Design a tyre for the drive wheel of a 3.7 kg cleaning robot. It runs on wet tiles, wood and short carpet, and has to pull itself over door sills.

Measured from the wheel's axis and its inboard face:

- Hub: ABS rim 62 mm across and 19.5 wide, with eleven keys across its width, 2.4 wide and 1 high. The tyre must never creep or come off.
- The axle runs 35.4 mm above the floor.
- Wheel housing: nearest wall 36.6 mm from the axis. The edge of its floor slot is 1.5 mm beyond the inboard face, and a peg of the floating brush deck can come within 0.7 mm of that face. The gear arm that carries the wheel is 1.3 mm beyond the other.
- Load: 17 N in normal use, 37 N at worst.
- Drive: 0.6 N·m at peak, forward or back.
- It mustn't mark light floors.
- 600,000 a year, with no fitting by hand.

Peak torque is 0.6 / 0.0355 = 17 N at the floor, as much as the wheel's own load. Grip is thus the limit, and a hard or smooth tyre would spin. The tyre is grey TPE, injected straight over the hub: it flows round the eleven keys, which stop it turning on the rim, and nobody has to stretch it on. The keys run straight across, so they don't stop it sliding off sideways. The bond has to do that, so the TPE must be a grade made to bond to ABS: even 37 N sideways then puts only 0.01 MPa on the rim's 3,800 mm².

At 71 mm across it suits the axle's height and stays 1.1 mm from the housing. The rubber is 4.5 mm thick, and 3.3 remains under the grooves, or 2.3 over a key.

Three rows of 22 blocks give edges that bite on a sill and channels that let water out. The middle row is staggered by half a block, so one row's gap always runs beside another's block and the wheel rolls evenly. Grooves are 1.2 mm deep and widen outward, which lets the soft tread strip off the mould. Rounded shoulders help it turn on carpet.

The model, in FreeCAD:

```python
"""Tyre, drawn about the wheel's axis. Z points outboard, and the inboard face lies at z = -20.8."""

import math

import FreeCAD as App
import Part
from FreeCAD import Vector

RIB_DRAFT = 0.6
TYRE_D, TYRE_W, RIM_D, TREAD_BLOCKS, TYRE_KEYS = 71, 19.5, 62, 22, 11
Z_WHEEL = -20.8  # the inboard face; z = 0 is the gear arm's face, 1.3 mm beyond the tyre's other side
ORIGIN, AXIS = Vector(0, 0, 0), Vector(0, 0, 1)


def turned(*points):
    """A profile of (r, z) revolved about the Z axis; a point marked "arc" is the middle of an arc."""
    edges = []
    for a, b, c in zip(points, points[1:] + points[:1], points[2:] + points[:2]):
        va, vb, vc = [Vector(q[0], 0, q[1]) for q in (a, b, c)]
        if len(b) == 3:
            edges.append(Part.Arc(va, vb, vc).toShape())
        elif len(a) == 2:
            edges.append(Part.LineSegment(va, vb).toShape())
    return Part.Face(Part.Wire(edges)).revolve(ORIGIN, AXIS, 360)


def around(shape, count):
    """Copies of the shape, evenly spaced about the Z axis."""
    return [shape.rotated(ORIGIN, AXIS, 360 * k / count) for k in range(count)]


def rim(z0, z1):
    """The hub's rim, with the keys that the tyre is moulded over. It has its true size halfway up."""
    d = (z1 - z0) / 2 * math.tan(math.radians(RIB_DRAFT))
    disc = Part.makeCone(RIM_D / 2 + d, RIM_D / 2 - d, z1 - z0, Vector(0, 0, z0))
    # the wedge tapers along Y, and is then stood upright
    key = Part.makeWedge(
        RIM_D / 2 - 1, z0, -1.2 - d, -1.2 + d, RIM_D / 2 - 1,
        RIM_D / 2 + 1 + d, z1, 1.2 + d, 1.2 - d, RIM_D / 2 + 1 - d,
    ).rotated(ORIGIN, Vector(1, 0, 0), 90)
    return disc.multiFuse(around(key, TYRE_KEYS))


r, z0, z1 = TYRE_D / 2, Z_WHEEL, Z_WHEEL + TYRE_W
rows = (z0 - 1, z0 + 6, z1 - 6, z1 + 1)

# the grooves around the tyre are 1.2 deep, and widen from floor to mouth
floor = 0.5
mouth = 0.5 + 0.4 * 1.2 / 2.2

# the grooves across the tread
corners = [(r - 1.2, -0.55), (r + 1, -1), (r + 1, 1), (r - 1.2, 0.55), (r - 1.2, -0.55)]
profile = Part.Face(Part.makePolygon([Vector(x, y, rows[0]) for x, y in corners]))
grooves = around(profile.extrude(Vector(0, 0, rows[3] - rows[0])), TREAD_BLOCKS)

# three rows of tread blocks, the middle one turned by half a block
inboard = turned(
    (0, z0), (r - 1.6, z0), (r - 0.5, z0 + 0.45, "arc"), (r, z0 + 1.6),
    (r, rows[1] - mouth), (r - 1.2, rows[1] - floor), (0, rows[1] - floor),
).cut(grooves)
middle = turned(
    (0, rows[1] + floor), (r - 1.2, rows[1] + floor), (r, rows[1] + mouth),
    (r, rows[2] - mouth), (r - 1.2, rows[2] - floor), (0, rows[2] - floor),
).cut(grooves).rotated(ORIGIN, AXIS, 180 / TREAD_BLOCKS)
outboard = turned(
    (0, rows[2] + floor), (r - 1.2, rows[2] + floor), (r, rows[2] + mouth),
    (r, z1 - 1.6), (r - 0.5, z1 - 0.45, "arc"), (r - 1.6, z1), (0, z1),
).cut(grooves)

# the floors of the grooves between the rows
cores = [Part.makeCylinder(r - 1.2, 2 * floor, Vector(0, 0, z - floor)) for z in rows[1:3]]

tyre = inboard.multiFuse([cores[0], middle, cores[1], outboard])
result = tyre.cut(rim(z0, z1))
Part.show(result)
```
